Behind a servo motor's stack, this bracket carries the fixed bearing, encoder, cover and power lead. Stations start at the stack's rear face (59.6 square, its corners cut out to 20 from the centre lines to pass the motor's mounting screws; bore 57, 2 deep). The 26 × 8 bearing lies from 6 to 14, under a flat plate with three M2.5 screws on a 31.6 circle at 60, 180 and 300°; it brings 99 N radially and 103 N rearward. The encoder ring, bore 39.04, sits at 12.5 with M2 screws on a 45 circle at 90, 210 and 330°. The cover, bore 53.08, sits at 10.5 with M2 screws at (±26.5, ±17). M3 bolts enter from behind at (±17, ±26.5). The potted winding, a ring 29.8 across inside and 54.5 outside at the stack's face, tapers to 54.0 outside at its end, at 5.5. On top, 29.85 from the axis, a hood has a 10.8 × 7.4 skirt centred at 5.1 and M2 screws at 6.7, ±10.6 across; its wires are already soldered to the winding. An M3 earth screw goes in from the stack's side, 21.2 below the axis, before the bracket is slid on; its head dips into a recess in the winding. Yearly need: 30,000.

Many faces at different heights, 30,000 times a year, call for a die casting in A380, with the fits turned, the holes drilled, and the hood's pad and window milled.

The wires to the hood are fixed before this bracket arrives, so its window, 11 mm wide, is open toward the stack: the bracket slides on past them.

The bearing's seat ends at 13.75, so an 8 mm bearing stands 0.25 proud and the plate clamps it, not the casting. A 1.5 mm lip stops it in front. The seat's hub dips into the middle of the winding to save length, and is bevelled there to stay clear of it.

Round the seat's rear end the turned steps follow each other outward: a 39 mm register for the encoder and a 53 mm pilot for the cover, all cut in one clamping and so on one axis. The corners are cut back to lugs 5.5 mm thick, which sink the bolt heads. Small bosses give the bearing plate's screws and the earth screw more thread than the thin end wall would.

CAD program (build123d, mm):

```python
"""Rear bracket. z = 0 is the stack's rear face, Z points toward the encoder and +Y up.
Names ending in _X are stations from the motor's mounting face, 44.5 in front of the stack's rear face; rear_z converts them."""

import math
from build123d import *

BODY, RELIEF_AT, RELIEF_R, EDGE_R = 59.6, 20, 5, 1.5
FRONT_L = 12
REAR_L = 10.5
DRAFT, CORE_DRAFT, CAST_R, STOCK, LEAD_IN = 1, 2.5, 0.6, 0.5, 0.3
BOLT_AT = (17, 26.5)
BOLT_HOLE_D = 3.4
LUG_L = 5.5
BOLT_RELIEF_R = 3.1
PITCH = {2: 0.4, 2.5: 0.45, 3: 0.5}
SHEET_T, ACTIVE_SHEETS, FRONT_SHEETS, REAR_SHEETS = 0.5, 58, 3, 4
SPIGOT_D, SPIGOT_H, SPIGOT_PLAY, CAVITY_D = 57, 1.3, 0.06, 55
ACTIVE_L = ACTIVE_SHEETS * SHEET_T
ACTIVE_X = FRONT_L + FRONT_SHEETS * SHEET_T
REAR_X = ACTIVE_X + ACTIVE_L + REAR_SHEETS * SHEET_T
REAR_BEARING = (10, 26, 8)
REAR_BEARING_X = 50.5
SEAT_PLAY = 0.01
REAR_HUB_D, REAR_LIP_D, REAR_LIP_T, REAR_HUB_BEVEL, END_WALL_X = 30.6, 21, 1.5, (2, 2.5), 54
RETAINER_PCD = 31.6
RETAINER_ANGLES, RETAINER_BOSS_D, RETAINER_TAP_L = (60, 180, 300), 5.6, 5.3
RETAINER_NIP = 0.25  # even the narrowest 6000 (7.88) stands 0.1 proud of its seat: the retainer dishes onto its rim and clamps it
RETAINER_X = REAR_BEARING_X + REAR_BEARING[2]
SEAT_TOP_X = RETAINER_X - RETAINER_NIP
COVER_PILOT_D, BASE_X, REGISTER_D, REGISTER_EDGE = 53, 57, 39, 0.1
POST_PCD = 45
SLOT_ANGLES = (90, 210, 330)
COVER_TAP_L = 5.2
PAD_W, PAD_AT, WINDOW_W, WINDOW_X, WINDOW_R, WINDOW_DEPTH = 26.4, 29.85, 11, (45.8, 53.4), 2.2, 4.6
OUTLET_SCREW_X = 51.2
OUTLET_SCREW_SPAN = 21.2
OUTLET_TAP_L = 3.3
EARTH_R = 21.2
EARTH_ANGLE = 270
EARTH_BOSS_D = 6.6
EARTH_BOSS_H = 1.4


def polar(r, angle):
    return r * math.cos(math.radians(angle)), r * math.sin(math.radians(angle))


def turned(corner, angle):
    """A corner (x, y) or (x, y, radius), turned about the origin."""
    c, s = polar(1, angle)
    return (corner[0] * c - corner[1] * s, corner[0] * s + corner[1] * c, *corner[2:])


def lean(length, angle=DRAFT):
    return length * math.tan(math.radians(angle))


def four(x, y):
    return [(x, y), (-x, y), (-x, -y), (x, -y)]


def outline(corners, plane=Plane.XY):
    """A closed sketch through corners (x, y), rounded where they are (x, y, radius)."""
    with BuildSketch(plane) as sketch:
        Polygon(*[c[:2] for c in corners], align=None)
        for radius in sorted({c[2] for c in corners if len(c) == 3}):
            spots = [c[:2] for c in corners if c[2:] == (radius,)]
            fillet([v for v in sketch.vertices() if any(math.dist((v.X, v.Y), spot) < 0.001 for spot in spots)], radius)
    return sketch.sketch


def half_section(corners):
    """The sketch of a round piece, as (radius, z) corners."""
    return outline(corners, Plane.XZ)


def body_corners(size):
    """The square with relieved corners, size across its flats."""
    half, relief = size / 2, RELIEF_AT + (size - BODY) / 2
    quarter = [(half, relief, EDGE_R), (relief, relief, RELIEF_R), (relief, half, EDGE_R)]
    return [turned(c, angle) for angle in (0, 90, 180, 270) for c in quarter]


def drafted_body(size, z, length):
    """The body's section, standing on z and leaning in by the draft."""
    with BuildPart() as block:
        extrude(outline(body_corners(size), Plane.XY.offset(z)), amount=length)
        draft(block.faces().sort_by(Axis.Z)[1:-1], Plane.XY.offset(z), DRAFT)
    return block.part


def drilled_depth(d, thread_l):
    """A blind tapped hole is drilled two pitches past its thread."""
    return thread_l + 2 * PITCH[d]


def tapped_section(d, thread_l, face):
    """A blind tapped hole that goes down from the face at z, with its drill's point."""
    core, floor = (d - PITCH[d]) / 2, face - drilled_depth(d, thread_l)
    return half_section([(0, face), (0, floor - lean(core, 20)), (core, floor), (core, face - thread_l), (d / 2, face - thread_l), (d / 2, face)])


def tapped_hole(d, thread_l, face):
    with BuildPart() as hole:
        revolve(tapped_section(d, thread_l, face), Axis.Z)
    return hole.part


BOLTS = four(*BOLT_AT)
COVER_SCREWS = STACKING_HOLES = four(*BOLT_AT[::-1])
RETAINER_SCREWS = [polar(RETAINER_PCD / 2, angle) for angle in RETAINER_ANGLES]
BASE_SCREWS = [polar(POST_PCD / 2, angle) for angle in SLOT_ANGLES]
EARTH_SCREW = polar(EARTH_R, EARTH_ANGLE)
SPIGOT_R, CAVITY_R = (SPIGOT_D - SPIGOT_PLAY) / 2, CAVITY_D / 2
REAR_SEAT_R = (REAR_BEARING[1] + SEAT_PLAY) / 2


def rear_z(x):
    """A station in the rear bracket's own coordinates."""
    return x - REAR_X


def rear_casting():
    """The rear bracket as it leaves the die, with stock on its fitting faces."""
    back, wall, lip = REAR_L + STOCK, rear_z(END_WALL_X), rear_z(REAR_BEARING_X) - REAR_LIP_T
    step, top, floor = rear_z(BASE_X) + STOCK, rear_z(SEAT_TOP_X) + STOCK, rear_z(REAR_BEARING_X) + STOCK
    pilot, register, hub, seat, hole = COVER_PILOT_D / 2 + STOCK, REGISTER_D / 2 + STOCK, REAR_HUB_D / 2, REAR_SEAT_R - STOCK, REAR_LIP_D / 2
    with BuildPart() as casting:
        add(drafted_body(BODY + 2 * lean(STOCK), -STOCK, back + STOCK))
        # Reliefs for the heads of the through bolts, rounded where they meet the flats
        x, y = (v - BOLT_RELIEF_R - lean(back - LUG_L) for v in BOLT_AT)
        for sx, sy in four(1, 1):
            corners = [(sx * x, sy * y, BOLT_RELIEF_R), (sx * BODY / 2, sy * y), (sx * BODY / 2, sy * BODY), (sx * x, sy * BODY)]
            extrude(outline(corners[::sx * sy], Plane.XY.offset(back)), amount=back - LUG_L, dir=(0, 0, -1), taper=DRAFT, mode=Mode.SUBTRACT)
        fillet([e for e in casting.edges().filter_by_position(Axis.Z, LUG_L + 1, back - 1) if abs(e.center().Y) > BODY / 2 - 1], CAST_R)
        # Pad for the power outlet
        with BuildSketch(Plane.XY.offset(-STOCK)):
            with Locations((0, PAD_AT + STOCK - 1)):
                Rectangle(PAD_W, 2)
        extrude(amount=back + STOCK, taper=DRAFT)
        # Spigot for the stack; pilot for the cover and register for the encoder base
        revolve(half_section([(0, -SPIGOT_H), (SPIGOT_R + STOCK - 0.1, -SPIGOT_H), (SPIGOT_R + STOCK, -STOCK), (pilot + 1, back), (pilot, back, CAST_R),
                              (pilot - 0.1, step), (register, step, CAST_R), (register - 0.1, top), (0, top)]), Axis.Z)
        # Room for the winding's end and its wires, and the cored bearing seat, whose hub is bevelled away from the winding
        revolve(half_section([(0, -SPIGOT_H), (CAVITY_R, -SPIGOT_H), (CAVITY_R - lean(wall + SPIGOT_H, CORE_DRAFT), wall, 1.5),
                              (hub + 0.15, wall, 1), (hub, lip + REAR_HUB_BEVEL[1], 1), (hub - REAR_HUB_BEVEL[0], lip, 0.8), (hole, lip), (hole + 0.1, floor),
                              (seat - 0.2, floor, 0.8), (seat + 0.2, top), (0, top)]), Axis.Z, mode=Mode.SUBTRACT)
        for x, y in RETAINER_SCREWS:
            with Locations((x, y, lip + 2)):
                Cone(RETAINER_BOSS_D / 2 - 0.25, RETAINER_BOSS_D / 2, wall - lip - 1.3, align=(Align.CENTER, Align.CENTER, Align.MIN))
        # Boss for the earth screw
        with Locations((*EARTH_SCREW, wall - EARTH_BOSS_H)):
            Cone(EARTH_BOSS_D / 2, EARTH_BOSS_D / 2 + 0.2, EARTH_BOSS_H + 0.5, align=(Align.CENTER, Align.CENTER, Align.MIN))
    return casting.part


far, step, top, floor = BODY, rear_z(BASE_X), rear_z(SEAT_TOP_X), rear_z(REAR_BEARING_X)
pilot, register = COVER_PILOT_D / 2, REGISTER_D / 2
with BuildPart() as bracket:
    add(rear_casting())
    # Face and spigot for the stack
    revolve(half_section([(far, 0), (SPIGOT_R, 0), (SPIGOT_R, LEAD_IN - SPIGOT_H), (SPIGOT_R - LEAD_IN, -SPIGOT_H), (far, -SPIGOT_H)]), Axis.Z, mode=Mode.SUBTRACT)
    # Faces and pilots for cover and encoder, and the seat 26 H6 for the 6000
    revolve(half_section([(far, REAR_L), (far, top + 1), (0, top + 1), (0, floor), (REAR_SEAT_R, floor), (REAR_SEAT_R, top - LEAD_IN), (REAR_SEAT_R + LEAD_IN, top),
                          (register - REGISTER_EDGE, top), (register, top - REGISTER_EDGE), (register, step),
                          (pilot - LEAD_IN, step), (pilot, step - LEAD_IN), (pilot, REAR_L)]), Axis.Z, mode=Mode.SUBTRACT)
    with Locations(*BOLTS):
        Hole(BOLT_HOLE_D / 2)
    with Locations(*COVER_SCREWS):
        add(tapped_hole(2, COVER_TAP_L, REAR_L), mode=Mode.SUBTRACT)
    with Locations(*RETAINER_SCREWS):
        add(tapped_hole(2.5, RETAINER_TAP_L, top), mode=Mode.SUBTRACT)
    with Locations(*BASE_SCREWS):
        Hole(2 / 2)
    with Locations(EARTH_SCREW):
        Hole(3 / 2)
    # The outlet's pad, its open window for the wires and its two blind tapped holes
    pad = Plane((0, PAD_AT, 0), x_dir=(-1, 0, 0), z_dir=(0, 1, 0))
    with BuildSketch(pad):
        Rectangle(BODY, BODY)
    extrude(amount=1, mode=Mode.SUBTRACT)
    with BuildSketch(pad):
        with Locations((0, rear_z(WINDOW_X[1]))):
            RectangleRounded(WINDOW_W, 2 * REAR_L, WINDOW_R, align=(Align.CENTER, Align.MAX))
    extrude(amount=-WINDOW_DEPTH, mode=Mode.SUBTRACT)
    with Locations(pad), Locations(*[(side * OUTLET_SCREW_SPAN / 2, rear_z(OUTLET_SCREW_X)) for side in (1, -1)]):
        add(tapped_hole(2, OUTLET_TAP_L, 0), mode=Mode.SUBTRACT)

result = bracket.part
```
